Closing a fibre cassette over its adapters and cable anchor, this upper half also guides it into a panel that takes 106 mm of width above its lugs, which stand 103.6 mm apart below z 4 and end the guided length at y 42. With the datum at the front edge's middle on the seam (y rearward, z up), the lower half has seven catches, 16.25 mm apart, at z −6.9 in its 1.6 mm front wall, 4.8 mm sockets with floors at z −6.4 at (±32.5, 28.5) and (±8.2, 102.5), 2.2 × 9.5 mm screws with heads seated at z −8.2, and latches and fences reaching z 8.6. Adapters, 12.9 × 9.4 mm, take 20 N sideways and have flanges centred on y 11.55; a 12 mm hexagon on a 7.5 mm shank ends at y 114.2 and takes 50 N sideways at y 140; 20,000 V-0 pieces a year, z 11 at most.

PC-ABS V0, injection moulded, suits a thin shell with snap hooks. The roof is 1.6 mm thick, or up to 2.2 mm where a low crown lies on it, and its edges run about 1.1 mm past the sides as rails, which pass above the panel's lugs. Under them, from y 21 back, the side walls give way to short skirts further in, to leave the latches and fences room.

Seven hooks, up to 3 mm wide and 1.5 mm thick, hang between and beside the adapters, so the seam is held close to every cord. Their barbs sit 0.1 mm below the catches. A slide at the front forms them, which leaves the top without windows.

Four 4.6 mm posts drop into the sockets and locate the halves. The screws reach 9.5 − 1.8 = 7.7 mm into their 1.85 mm pilot holes. Two posts stand beside the anchor's cradle, where a sideways knock tries to part the shells. A lasting side load should stay well below the 50 N knock, because the roof can creep.

The part in FreeCAD (millimetres):

```python
"""Cover. Upper shell, whose rails guide the cassette in its panel."""

import FreeCAD as App
import Part
from FreeCAD import Vector
from math import copysign, cos, degrees, radians, tan

WIDTH, LENGTH = 106, 116
HEIGHT = 22
SEAM = HEIGHT / 2
WALL, RIB, EDGE_R, ROOT_R, PLAY = 1.6, 1.1, 1, 0.5, 0.2
DRAFT, FINE_DRAFT = 1, 0.5
CORNER_X, CORNER_Y = 50, 3.5
RAIL_END, RAIL_STEP = 41.7, 3.7
SHOULDER_ANGLE, SHOULDER_TOP, SHOULDER_END, SHOULDER_R = 40, 81.5, 54.8, 28
NECK_W, NECK_R = 27, 2.5
GUARD_X, GUARD_Y, GUARD_T = 48, 52.8, 1.8
FINGER_X = 46  # between floor and roof the guard is cut back to here
CROWN_H, CROWN_X, CROWN_Y, CROWN_STEP, CROWN_R, CREASE_Y = 0.6, 49.5, 40, 8, 28, 23.5
ROOF = HEIGHT - CROWN_H - SEAM  # base and cover are measured from the seam
CEILING, FLOOR = ROOF - WALL, WALL - SEAM
CATCH_H = 1.3
ARM_ROOT = 21
BAY_KNEE, BAY_X, FENCE_X, FENCE_Y, FENCE_KNEE, FENCE_T = 25.5, 41.3, 46.2, 33.5, 42.5, 1.1
SKIRT_T, SKIRT_X, SKIRT_END = 1.4, 46.5, 35
SIDE_X = WIDTH / 2 - CATCH_H
HOOK_Y = WALL + PLAY  # behind the front wall
HOOK_W, HOOK_T, BARB, BARB_Z, BARB_L = 3, 1.5, 0.6, -7, 2
PILOT_D = 1.85
SCREW_Y = 28.5
NECK_X = 8.2
NECK_Y = 102.5
POST_D = 4.6
POST_Z = -6.4
ADAPTERS, PITCH, PROUD = 6, 16.25, 1.8
HALF_L = 13.35
SEAT_W = 13.2
SEAT_H = 9.5
FLANGE_L = 2
OPTICAL_Y = HALF_L - PROUD
ADAPTER_XS = [(i - (ADAPTERS - 1) / 2) * PITCH for i in range(ADAPTERS)]
COMB_Y = FLANGE_L + PLAY + RIB / 2  # from the optical plane
SEAT_X = ADAPTER_XS[-1] + SEAT_W / 2
SCREWS = [(side * x, y) for x, y in ((2 * PITCH, SCREW_Y), (NECK_X, NECK_Y)) for side in (-1, 1)]
ANCHOR_D = 7.5
HEX_AF = 12
HEX_L = 4
NOSE_L = 9
HEX_Y = LENGTH - WALL - PLAY  # the face that takes the pull
LEAN, FINE_LEAN = tan(radians(DRAFT)), tan(radians(FINE_DRAFT))
UP = Vector(0, 0, 1)
OVERRUN = 1  # of a draft cut past a sharp outer corner


def shoulder(x=None, y=None):
    """The point of the right shoulder's slope that has this x or this y."""
    slope = tan(radians(SHOULDER_ANGLE))
    return (x, SHOULDER_TOP - (x - NECK_W / 2) * slope) if y is None else (NECK_W / 2 + (SHOULDER_TOP - y) / slope, y)


def both_sides(points):
    return points + [(-x, y) for x, y in reversed(points) if x]


def sharp(points):
    """A plan, counterclockwise, of corners (x, y, radius) that are not rounded yet."""
    return [(x, y, 0) for x, y in points]


def round_at(plan, y, radius):
    """The plan with its corners at this y rounded."""
    return [(cx, cy, radius if abs(cy - y) < 0.001 else r) for cx, cy, r in plan]


def corners(plan):
    """Point, radius, directions in and out, and turn of each corner; the turn is negative at inner corners."""
    points = [Vector(x, y, 0) for x, y, _ in plan]
    found = []
    for i, point in enumerate(points):
        come = (point - points[i - 1]).normalize()
        go = (points[(i + 1) % len(points)] - point).normalize()
        turn = copysign(come.getAngle(go), come.cross(go).z)
        found.append((point, plan[i][2], come, go, turn))
    return found


def inset(plan, distance):
    """The plan with its sides moved in; sharp corners stay sharp."""
    moved = []
    for point, radius, come, go, turn in corners(plan):
        point = point + UP.cross(come + go) * (distance / (1 + come.dot(go)))
        if radius:
            radius -= copysign(distance, turn) if distance > 0 else -copysign(-distance, turn)
        moved.append((point.x, point.y, radius))
    return moved


def plan_face(plan):
    """The flat face of the plan, at the seam."""
    arcs = []
    for point, radius, come, go, turn in corners(plan):
        reach = radius * tan(abs(turn) / 2)
        start, end = point - come * reach, point + go * reach
        centre = start + UP.cross(come) * copysign(radius, turn)
        middle = centre + (point - centre) * cos(turn / 2)
        arcs.append((start, middle, end, radius))
    edges = []
    for i, (start, middle, end, radius) in enumerate(arcs):
        edges.append(Part.LineSegment(arcs[i - 1][2], start).toShape())
        if radius:
            edges.append(Part.Arc(start, middle, end).toShape())
    return Part.Face(Part.Wire(edges))


def prism(plan, height, draft):
    """The plan raised from the seam, narrowing by the draft."""
    distance = height * tan(radians(draft))

    def wedge(foot, along):
        """What the draft takes off a wall, in section across its run."""
        top = foot + UP * height
        return Part.Face(Part.makePolygon([foot, top + UP.cross(along) * distance, top, foot]))

    waste = []
    found = corners(plan)
    for i, (point, radius, come, go, turn) in enumerate(found):
        # the straight wall up to this corner
        last_point, last_radius, _, _, last_turn = found[i - 1]
        start = last_point + come * (last_radius * tan(abs(last_turn) / 2))
        end = point - come * (radius * tan(abs(turn) / 2))
        first = start - come * OVERRUN if last_turn > 0 and not last_radius else start
        last = end + come * OVERRUN if turn > 0 and not radius else end
        waste.append(wedge(first, come).extrude(last - first))

        # round the corner, if it is rounded or an inner one
        if radius or turn < 0:
            centre = end + UP.cross(come) * copysign(radius, turn)
            axis = UP * copysign(1, turn)
            waste.append(wedge(end, come).revolve(centre, axis, degrees(abs(turn))))
    return plan_face(plan).extrude(UP * height).cut(waste).Solids[0]


def round_top(solid, radius):
    """The solid with all edges of its top face filleted."""
    top = max(solid.Faces, key=lambda face: face.CenterOfMass.z)
    return solid.makeFillet(radius, top.Edges)


def run_back(points, length):
    """An outline in x and z, extruded from the front to the rear."""
    corner_points = [Vector(x, 0, z) for x, z in points]
    return Part.Face(Part.makePolygon(corner_points + corner_points[:1])).extrude(Vector(0, length, 0))


def run_across(points):
    """An outline in y and z, extruded over the whole width."""
    corner_points = [Vector(-WIDTH / 2, y, z) for y, z in points]
    return Part.Face(Part.makePolygon(corner_points + corner_points[:1])).extrude(Vector(WIDTH, 0, 0))


def mirrored(shape):
    return shape.mirror(Vector(0, 0, 0), Vector(1, 0, 0))


def funnel(side):
    """A plan that runs up the given side to the shoulder, and on round the neck."""
    plan = sharp(both_sides([*side, (NECK_W / 2, SHOULDER_TOP), (NECK_W / 2, LENGTH)]))
    plan = round_at(plan, SHOULDER_TOP, SHOULDER_R)
    return round_at(plan, LENGTH, NECK_R)


def outer_plan():
    return funnel([(CORNER_X, 0), (WIDTH / 2, CORNER_Y), (WIDTH / 2, RAIL_END), (WIDTH / 2 - RAIL_STEP, RAIL_END), shoulder(y=SHOULDER_END)])


def bay_side(wall):
    """The side of the tray behind the right latch, if its wall is so thick, from the arm's root to the shoulder."""
    grow = wall - FENCE_T
    return [(SIDE_X, ARM_ROOT), (SEAT_X + wall, ARM_ROOT), (SEAT_X + wall, BAY_KNEE), (FENCE_X + grow, FENCE_Y), (FENCE_X + grow, FENCE_KNEE), shoulder(x=BAY_X + grow)]


def inner_plan():
    return inset(funnel([(SIDE_X, 0), *bay_side(WALL)]), WALL)


def guard_bar(height):
    """The drafted rib across the shell whose ends are the guards."""
    plan = sharp(both_sides([(GUARD_X, GUARD_Y), (GUARD_X, GUARD_Y + GUARD_T)]))
    return prism(plan, height - EDGE_R, DRAFT)


def guards(height):
    """Ears behind the latches' tips, in a half shell that stands up from its seam; between them a fingertip reaches the pad."""
    top = height - EDGE_R - WALL
    fingers = run_back([(FINGER_X, 0), (WIDTH, 0), (WIDTH, top), (FINGER_X + top * LEAN, top)], LENGTH)
    return guard_bar(height).cut([fingers, mirrored(fingers)])


def notches():
    """Seats of the adapters and the anchor, in a half shell that stands up from its seam."""
    foot, top = SEAT_W / 2, SEAT_W / 2 - SEAT_H / 2 * LEAN
    seats = [
        run_back([(x - foot, 0), (x + foot, 0), (x + top, SEAT_H / 2), (x - top, SEAT_H / 2)], ARM_ROOT)
        for x in ADAPTER_XS
    ]
    anchor = Part.makeCylinder((ANCHOR_D + PLAY) / 2, WALL + HEX_L + NOSE_L, Vector(0, LENGTH, 0), Vector(0, -1, 0))
    return seats + [anchor]


def half_shell(height):
    """What base and cover share, standing up from the seam: walls, plate, guards, adapter combs and anchor pocket."""
    shell = round_top(prism(outer_plan(), height, DRAFT), EDGE_R).fuse(guards(height))
    core = round_top(prism(inner_plan(), height - WALL, DRAFT), ROOT_R)
    shell = shell.cut(core)

    # combs either side of the adapters' flanges and at their rear, then the anchor's pocket and cradle
    ribs = [(0, y, 2 * SIDE_X - WALL, RIB) for y in (OPTICAL_Y - COMB_Y, OPTICAL_Y + COMB_Y, ARM_ROOT - WALL + RIB / 2)]
    ribs += [(0, y, NECK_W - WALL, RIB) for y in (HEX_Y - HEX_L - PLAY - RIB / 2, NECK_Y)]
    ribs += [(side * (HEX_AF + 2 * PLAY + RIB) / 2, HEX_Y - HEX_L / 2, RIB, HEX_L + RIB) for side in (-1, 1)]
    rise = height - WALL / 2
    grow = 2 * rise * FINE_LEAN
    for x, y, width, length in ribs:
        sections = []
        for z, extra in ((0, 0), (rise, grow)):
            dx, dy = (width + extra) / 2, (length + extra) / 2
            sections.append(Part.makePolygon([
                Vector(x - dx, y - dy, z),
                Vector(x + dx, y - dy, z),
                Vector(x + dx, y + dy, z),
                Vector(x - dx, y + dy, z),
                Vector(x - dx, y - dy, z),
            ]))
        shell = shell.fuse(Part.makeLoft(sections, True, True))
    return shell.cut(notches())


def crown():
    """The low panel on the cover, which runs down toward the ports."""
    inner_x = CROWN_X - CROWN_STEP
    tip_y = CROWN_Y + inner_x * tan(radians(SHOULDER_ANGLE))
    plan = sharp(both_sides([(CROWN_X, EDGE_R + 0.5), (CROWN_X, CROWN_Y), (inner_x, CROWN_Y), (0, tip_y)]))
    slope = run_across([(0, 0), (2 * CREASE_Y, 2 * CROWN_H), (0, 2 * CROWN_H)])
    return prism(round_at(plan, tip_y, CROWN_R), CROWN_H, 45).cut(slope)


def hooks():
    """Snap hooks that hang from the cover's front wall either side of each adapter, barbs forward."""
    tip, clear = BARB_Z - BARB_L, SIDE_X - WALL - PLAY
    profile = run_across([
        (HOOK_Y + HOOK_T + 0.2, CEILING), (WALL / 2, CEILING), (WALL / 2, 0), (HOOK_Y, 0), (HOOK_Y, BARB_Z), (HOOK_Y - BARB, BARB_Z),
        (HOOK_Y - BARB, BARB_Z - 0.4), (HOOK_Y + 0.2, tip), (HOOK_Y + HOOK_T, tip),
    ])
    between = run_back(both_sides([(clear + FLOOR * LEAN, FLOOR), (clear, 0), (SIDE_X, 0), (SIDE_X, CEILING)]), ARM_ROOT)
    bar = between.common(profile)
    top, foot = HOOK_W / 2, HOOK_W / 2 - (CEILING - FLOOR) * FINE_LEAN
    parts = []
    for i in range(ADAPTERS + 1):
        x = (i - ADAPTERS / 2) * PITCH
        front = run_back([(x - foot, FLOOR), (x + foot, FLOOR), (x + top, CEILING), (x - top, CEILING)], ARM_ROOT)
        parts.append(bar.common(front))
    return parts


def rail_room():
    """Under the cover's rails: room for the latches and for the base's fences."""
    plan = sharp(both_sides([(SIDE_X, ARM_ROOT), (SIDE_X, 0), (WIDTH, 0), (WIDTH, GUARD_Y)]))
    return prism(plan, CEILING, FINE_DRAFT)


def skirts():
    """Beside the outer connectors the cover's walls run down to the base's floor, and lap the fences on the outside."""
    parts = []
    for start, height, taper in ((ARM_ROOT - ROOT_R, CEILING, -FINE_DRAFT), (ARM_ROOT + PLAY, FLOOR + PLAY, FINE_DRAFT)):
        inside = [(SEAT_X, start), (SEAT_X, BAY_KNEE), (SKIRT_X, SKIRT_END)]
        plan = sharp([(x + SKIRT_T, y) for x, y in inside] + inside[::-1])
        end = inset(plan, abs(height) * tan(radians(taper)))
        sections = [
            Part.makePolygon([Vector(x, y, z) for x, y, _ in outline + outline[:1]])
            for outline, z in ((plan, 0), (end, height))
        ]
        parts.append(Part.makeLoft(sections, True, True))
    part = parts[0].fuse(parts[1])
    return [part, mirrored(part)]


cover = half_shell(ROOF).cut(rail_room())
cover = cover.fuse(crown().translated(Vector(0, 0, ROOF)))
cover = cover.fuse(skirts())
cover = cover.fuse(hooks())

# screw posts
rise = CEILING - POST_Z
for x, y in SCREWS:
    foot = Vector(x, y, POST_Z)
    post = Part.makeCone(POST_D / 2, POST_D / 2 + rise * FINE_LEAN, rise, foot)
    pilot = Part.makeCone(PILOT_D / 2, PILOT_D / 2 - rise * FINE_LEAN, rise, foot)
    cover = cover.fuse(post).cut(pilot)

result = cover.removeSplitter()
Part.show(result)
```
